- Roof of a robot vacuum's suction fan, and mount of its motor. 100,000 a year.
- Datum: fan's axis, x to the robot's left, y rearward, z from the floor.
- Below: a spiral wall, 1.6 mm thick, top at z 29.4. Its inside starts 30 mm from the axis, at (13, 27), and grows by 3 mm a quarter turn, counter-clockwise from above, to 40 mm at x 40. From there it runs straight to an open mouth at y 27.
- Impeller: top at z 28.6, 15,000 rpm.
- Posts for 2.6 mm screws, tops at z 29.4: (45.8, -4), (-35, -21), (-28.6, 25.6).
- Motor: 28 g, 23.8 mm across, shaft down, face at z 32; its boss, 6.1 mm across, reaches to z 30.4.
- A rubber sleeve wraps the motor from z 31 to 47, 27.9 mm across at its foot and 28.3 at its mouth.
- Air pressure lifts the roof with about 5 N; motor torque is up to 3.8 mN m.
- The motor goes in by hand, without screws.

The motor hums at 250 turns a second, so it should touch only rubber. The cover therefore carries a plain cup that squeezes the sleeve: 27.6 mm bore at its foot, about 0.3 mm less than the sleeve. That grip holds 28 g and 3.8 mN m without screws. The hole under the motor's boss is 7.1 mm, so plastic and steel stay 0.5 mm apart.

ABS is stiff enough and moulds flat. The plate is 1.6 mm thick and follows the spiral, 0.6 mm beyond its wall, so that it closes the channel all round. It clears the impeller by 0.8 mm. Three lugs reach the posts, which share the 5 N of lift.

The cup is 16 mm high. Six ribs, 9.2 mm high at the cup, brace it against the plate, since the motor's mass stands above. Its walls have 0.6° of draft, and everything above the plate draws out in one direction.

CAD program (CadQuery, mm):

```python
"""Fan cover."""

import math
import cadquery as cq

THIN = 1.6  # inner housings
RIB = 1.3
RIB_DRAFT = 0.6  # ribs, posts and deep wells
FAR = 200  # reach of cutters
CLEAR = 2.9
EAR = 8  # the screws' lugs are 2 wider
MOTOR_BOSS = 6.1
SPIRAL_R, SPIRAL_STEP, TONGUE_ANGLE, SPIRAL_MOUTH_Y, SPIRAL_Z = 29.5, 3, 60, 27, 29.4
FAN_POSTS = [(45.8, -4), (-35, -21), (-28.6, 25.6)]  # about the fan's axis
CUP_D = 27.6
CUP_Z = 47


def lean(height, draft):
    return height * math.tan(math.radians(draft))


def on_arc(centre, radius, angle):
    a = math.radians(angle)
    return (centre[0] + radius * math.cos(a), centre[1] + radius * math.sin(a))


def spiral_face(grow):
    """What lies inside the fan's spiral wall: four arcs, from its tongue to its mouth."""
    half = SPIRAL_STEP / 2
    line = cq.Workplane("XY", origin=(0, 0, SPIRAL_Z)).moveTo(*on_arc((-half, half), SPIRAL_R + grow, TONGUE_ANGLE))
    for k, (centre, start) in enumerate((((-half, half), TONGUE_ANGLE), ((-half, -half), 90), ((half, -half), 180), ((half, half), 270))):
        radius, end = SPIRAL_R + k * SPIRAL_STEP + grow, 90 * (k + 1)
        last = on_arc(centre, radius, end)
        line = line.threePointArc(on_arc(centre, radius, (start + end) / 2), last)
    return line.lineTo(last[0], SPIRAL_MOUTH_Y).close()


def fan_plate(hole):
    plate = spiral_face(THIN + 0.6).extrude(THIN)
    for x, y in FAN_POSTS:
        lug = (
            cq.Workplane("XY", origin=(0.9 * x, 0.9 * y, SPIRAL_Z))
            .slot2D(0.2 * math.hypot(x, y) + EAR + 2, EAR + 2, math.degrees(math.atan2(y, x)))
            .extrude(THIN)
        )
        plate = plate.union(lug)
    holes = cq.Workplane("XY", origin=(0, 0, SPIRAL_Z)).pushPoints(FAN_POSTS).circle(hole / 2).extrude(THIN)
    return plate.cut(holes)


top = SPIRAL_Z + THIN
cover = fan_plate(CLEAR).cut(
    cq.Workplane("XY", origin=(0, 0, SPIRAL_Z)).circle(MOTOR_BOSS / 2 + 0.5).extrude(THIN)
)

inner, outer = CUP_D / 2, CUP_D / 2 + THIN + 0.15
slope = lean(CUP_Z - top, RIB_DRAFT)
cup = (
    cq.Workplane("XZ")
    .polyline([(inner, top), (outer, top), (outer - slope, CUP_Z), (inner + slope, CUP_Z)])
    .close()
    .revolve(360, (0, 0, 0), (0, 1, 0))
)
cover = cover.union(cup)

# thickest at its root
gusset = (
    cq.Workplane("YZ")
    .polyline([(CUP_D / 2 + 0.5, top), (SPIRAL_R - 2, top), (SPIRAL_R - 2.1, top + 1), (CUP_D / 2 + 0.5, top + 10)])
    .close()
    .extrude(RIB, both=True)
    .intersect(cq.Workplane("XY", origin=(0, 0, top)).rect(RIB, 2 * FAR).extrude(10, taper=RIB_DRAFT))
)
for angle in range(15, 360, 60):
    cover = cover.union(gusset.rotate((0, 0, 0), (0, 0, 1), angle))

result = cover
```
